Cables climb inside a robot's hollow lower arm, behind a window in its back. Design the cover for this window; 1,000 a year.

Coordinates are across and up, in mm, in the plane of the flat frame round the window. The window is 168 wide from −20 to 180 up. Below that its right side slants in to −14 across at 150 down, and its left side to −76. It then runs on to 340 down. The cables enter at this lower end, so leave it open from 250 down.

M6 threads: (±110, 198), (±104, −35), (−88, −190) and (0, −190). Two rubber buffers, 50 in diameter with M10 studs, screw into solid bosses at (−62, 165) and (62, 15), on top of the cover. The upper one stops the elbow: 7,840 N m on a 316 mm lever, so 25 kN. Expect weld spatter and damp.

The 25 kN must not bend the cover, and it doesn't have to: each buffer stands over a solid boss, so the sheet is only squeezed. The buffer's face less the 11 mm stud hole is about 1,870 mm², which gives 13 MPa. S235 sheet of 3 mm takes that easily.

The outline follows the window. It is 252 mm wide at the top, narrows to 90 mm at the bottom and is 465 mm high. It ends at 250 down, so the cables pass under its lower edge. It laps the window's top by 35 mm and its sides by about 20 mm or more, narrowing to 10 mm at the lower right corner.

Six 6.6 mm holes take the M6 screws. The two buffers' studs clamp the middle as well, so the wide upper part can't rattle.

Laser cutting suits an eight-cornered outline with eight holes, and the flat frame means that no bend is needed. Paint protects it against damp.

CAD program (build123d, mm):

```python
"""Arm cover."""

import math
from build123d import *

CLEAR = {4: 4.5, 5: 5.5, 6: 6.6, 8: 9, 10: 11, 12: 13.5, 16: 17.5, 20: 24}
PANEL_T = 3
ARM_COVER = [(-98, -250, 8), (-8, -250, 8), (30, -150, 30), (118, -50, 40), (126, 215, 10), (-126, 215, 10), (-118, -50, 40), (-98, -150, 30)]
ARM_COVER_SCREWS = [(-110, 198), (110, 198), (-104, -35), (104, -35), (-88, -190), (0, -190)]
ARM_BUFFERS = [(-62, 165), (62, 15)]


def point(side, level, u, v):
    return Vector({"X": (level, u, v), "Y": (u, level, v), "Z": (u, v, level)}[side[-1]])


def outline(axis, level, corners, inset=0.0):
    """A closed wire of lines and corner arcs, drawn in by inset."""
    flat = [Vector(u, v) for u, v, _ in corners]
    hand = math.copysign(1, sum(a.cross(b).Z for a, b in zip(flat, flat[1:] + flat[:1])))
    arcs = []
    for k, (_, _, r) in enumerate(corners):
        come, go = (flat[k] - flat[k - 1]).normalized(), (flat[(k + 1) % len(flat)] - flat[k]).normalized()
        turn = math.atan2(come.cross(go).Z, come.dot(go))
        inward, convex = (go - come).normalized(), math.copysign(1, turn * hand)
        tip = flat[k] + inward * (convex * inset / math.cos(turn / 2))
        r = max(r - convex * inset, 1) if r else 0
        leg = r * abs(math.tan(turn / 2))
        spots = (tip - come * leg, tip + inward * (r / math.cos(turn / 2) - r), tip + go * leg) if r else (tip,)
        arcs.append([point(axis, level, p.X, p.Y) for p in spots])
    edges = []
    for arc, following in zip(arcs, arcs[1:] + arcs[:1]):
        edges += [Edge.make_three_point_arc(*arc)] if len(arc) == 3 else []
        edges.append(Edge.make_line(arc[-1], following[0]))
    return Wire(edges)


def prism(axis, corners, start, end, inset=0.0):
    return Solid.extrude(Face(outline(axis, start, corners, inset)), point(axis, end - start, 0, 0))


def cut(*shapes):
    add(list(shapes), mode=Mode.SUBTRACT)


def plate(corners, thickness, *holes, windows=()):
    with BuildPart() as sheet:
        add(prism("Z", corners, 0, thickness))
        for d, places in holes:
            with Locations(*places):
                Hole(d / 2)
        for window in windows:
            cut(prism("Z", window, 0, thickness))
    return sheet.part


result = plate(ARM_COVER, PANEL_T, (CLEAR[6], ARM_COVER_SCREWS), (CLEAR[10], ARM_BUFFERS))
```
